- Carries a latch trigger inside the hand lever of a valve; the trigger rocks 14.5° at each use.
- Lever: two iron cheeks, 17.4 mm apart inside and 28.6 mm outside, with 6 mm reamed holes in line. One hole has a countersunk mouth of about 7.4 mm, from which the pin enters.
- Trigger: lug 17 mm wide, with a 6.2 mm hole that must stay free to turn.
- Forcing the latched lever puts about 1.5 kN across the pin at each cheek.
- Must not work loose or stand out where a hand can catch it.
- Outdoors, among painted parts.
- 4,000 a year.

With 1.5 kN at each cheek, a 5.97 mm pin sees 1,500 / 28 = 54 MPa in shear. Stainless 420 carries that easily. It resists rust much better than plain steel, though outdoors it can still stain or pit where the joint stays damp.

The pin is turned and parted from bar. Its length of 28 mm keeps both ends just inside the cheeks. Most of it slips through the 6 mm holes, and only the last 5 mm is knurled, to 6.08 mm. That band goes in last and grips one cheek, so it never passes through the trigger or the far hole. Chamfers of 0.6 mm lead the pin in. The visible ends are painted to match the lever.

The model, in OpenSCAD:

```openscad
// Pivot pin.

$fn = 96;

pin_l = 28;
pin_d = 5.97;
pin_chamfer = 0.6;
knurl_d = 6.08;
knurl_l = 5;

r = pin_d / 2;
band = knurl_d / 2;
step = pin_l - knurl_l;

rotate_extrude()
    polygon([
        [0, 0],
        [r - pin_chamfer, 0],
        [r, pin_chamfer],
        [r, step - 0.5],
        [band, step],
        [band, pin_l - pin_chamfer],
        [band - pin_chamfer, pin_l],
        [0, pin_l]
    ]);
```
